The robot's controls sit at its tail on a metal panel that leans 25 degrees from upright. Design the visible frame in front of that panel; 120 a year.

Measure in the leaning plane of the frame's front face, from the middle of its lower edge; the panel lies 10 mm behind this plane. The frame fills an opening in the body shell. The opening's half width is 178 mm at the foot, 273 at 71 mm up and about 311 at 142 up. That is the curve where the plane cuts an upright inner radius of 206, centred 165 to each side; the shell's flat rear face lies 0.4 in front of the plane's foot. A cover closes the top at 142.3 mm.

The controls and the hands that use them need x from -161 to 150 and y from 55 to 121 free. M4 screws come from behind, through the panel, at (±110, 24) and (±255, 118), and reach 5 mm beyond it. None may show in front. Expect leaning hands and knocks, indoors.

Screws that may not show need threads in the back, and threads need depth. A 10 mm ABS plate takes melted-in M4 inserts in holes 6.5 mm deep and still has 3.5 mm of skin over them.

At 120 a year the plate is routed. The cutter follows the curved outline directly, worked out with a radius of 205.6, so the frame clears the shell by 0.4. It is 142 mm high, which leaves 0.3 under the cover.

The opening is a trapezoid, 320 mm wide at 46 up and 476 wide at 124 up. It clears the controls by 9 mm below and 3 above, and its slanted sides follow the widening outline and leave room for the upper screws. Its front edge is bevelled 7 mm and the outer edge 2. The face is painted after routing.

The model, in CadQuery:

```python
"""Fascia."""

from math import radians, sin, sqrt
import cadquery as cq

BASE_W = 750
TAIL_R = 210
SHELL_T = 4
COVER_T = 10
FASCIA_LEAN = 25
FASCIA_H = 142
FASCIA_BEVELS = (7, 2)
INSERT_HOLE, INSERT_DEPTH = 5, 6.5
FASCIA_WINDOW = [(160, 46), (238, 124)]  # half width and height of its lower and upper corner
FASCIA_SCREWS = [(s * x, y) for s in (1, -1) for x, y in ((110, 24), (255, 118))]


def fascia_outline():
    """Where the leaning plane meets the inside of the shell, with the radius taken 0.4 smaller for clearance."""
    r, flat = TAIL_R - SHELL_T - 0.4, BASE_W / 2 - TAIL_R
    edge = lambda y: (flat + sqrt(r * r - (r - y * sin(radians(FASCIA_LEAN))) ** 2), y)
    stations = [FASCIA_H * k * k / 36 for k in range(7)]
    right = [edge(y) for y in stations]
    left = [(-x, y) for x, y in reversed(right)]
    sketch = cq.Workplane("XY").moveTo(*right[0])
    for k in (0, 2, 4):
        sketch = sketch.threePointArc(right[k + 1], right[k + 2])
    sketch = sketch.lineTo(*left[0])
    for k in (0, 2, 4):
        sketch = sketch.threePointArc(left[k + 1], left[k + 2])
    return sketch.close()


(x0, y0), (x1, y1) = FASCIA_WINDOW
window = (
    cq.Workplane("XY")
    .polyline([(-x0, y0), (x0, y0), (x1, y1), (-x1, y1)])
    .close()
    .extrude(-COVER_T)
    .edges("|Z").edges("<Y").fillet(40)
    .edges("|Z").edges(">Y").fillet(8)
)
inserts = (
    cq.Workplane("XY")
    .workplane(offset=-COVER_T)
    .pushPoints(FASCIA_SCREWS)
    .circle(INSERT_HOLE / 2)
    .extrude(INSERT_DEPTH)
)
window_rim = cq.selectors.BoxSelector((-x1 - 1, y0 - 1, -1), (x1 + 1, y1 + 1, 1), boundingbox=True)

result = (
    fascia_outline()
    .extrude(-COVER_T)
    .edges("|Z").edges(">Y").fillet(5)
    .faces(">Z").edges().chamfer(FASCIA_BEVELS[1])
    .cut(window)
    .faces(">Z").edges(window_rim).chamfer(FASCIA_BEVELS[0])
    .cut(inserts)
)
```
